In the elbow of a manipulator, a vertical bearing housing of 90 mm diameter stands midway between two side plates 150 mm apart; a front plate lies 55 mm ahead of the housing's axis. This part ties the housing's lower end to the side plates. It also carries a round stop buffer on its underside, 58 mm in diameter, with an M12 stud 12 mm long. A 25 mm pin on the forearm circles the housing's axis at a radius of 80.2 mm and must meet the buffer after 150° of swing either way from straight ahead. Leaning on the tool presses the pin on the buffer with up to 3 kN. Twenty-five are made each year.

The pin must stop 30° short of the rear on both sides, so one buffer straight behind the axis serves both ends. At 80.2 mm radius the centres are then 2 × 80.2 × sin 15° = 41.5 mm apart, exactly half of 58 + 25.

One laser-cut S355 plate holds housing and buffer. Its main part is 110 × 150 mm and fills the space between the side plates up to the front plate. A 90.2 mm hole passes the housing for welding.

A tongue runs back to carry the buffer, tapering from 72 mm to 36 mm wide. The thread is cut after the laser work. The plate is 12 mm thick, so the whole stud finds thread.

A 3 kN side load acts 25 mm behind the tongue's root: 75 N m on 10,400 mm³, or 7 MPa in the plate's plane.

CAD program (FreeCAD, mm):

```python
"""Stop web. The lower web, with a tongue at the rear for the buffer."""

from math import radians, sin
import FreeCAD as App
import Part
from FreeCAD import Vector

ELBOW_SWING = 150
WELD_GAP = 0.2
CHEEK_GAP = 150
WEB_T = 12
WEB_LENGTH = 110
HOUSING_D = 90
DRIVER_D = 25
ELBOW_BUFFER = (58, 13, 12)
STOP_TONGUE = 36
DRIVER_AT = (ELBOW_BUFFER[0] + DRIVER_D) / 4 / sin(radians(180 - ELBOW_SWING) / 2)


def mirrored(half):
    """The corners of an outline that is symmetric about X."""
    return half + [(x, -y) for x, y in reversed(half) if y]


back, end = -WEB_LENGTH / 2, -DRIVER_AT - STOP_TONGUE / 2
corners = mirrored([(-back, CHEEK_GAP / 2), (back, CHEEK_GAP / 2), (back, STOP_TONGUE), (end, STOP_TONGUE / 2)])
points = [Vector(x, y, 0) for x, y in corners]
web = Part.Face(Part.makePolygon(points + points[:1])).extrude(Vector(0, 0, WEB_T))

# the upright edges at the root and the tip of the tongue
tongue_edges = [
    e for e in web.Edges
    if e.BoundBox.ZLength > WEB_T / 2
    and e.CenterOfMass.x < back + 1
    and abs(e.CenterOfMass.y) < STOP_TONGUE + 1
]
web = web.makeFillet(10, tongue_edges)

web = web.cut(Part.makeCylinder((HOUSING_D + WELD_GAP) / 2, WEB_T + 2, Vector(0, 0, -1)))
web = web.cut(Part.makeCylinder(12 / 2, WEB_T + 2, Vector(-DRIVER_AT, 0, -1)))

result = web
Part.show(result)
```
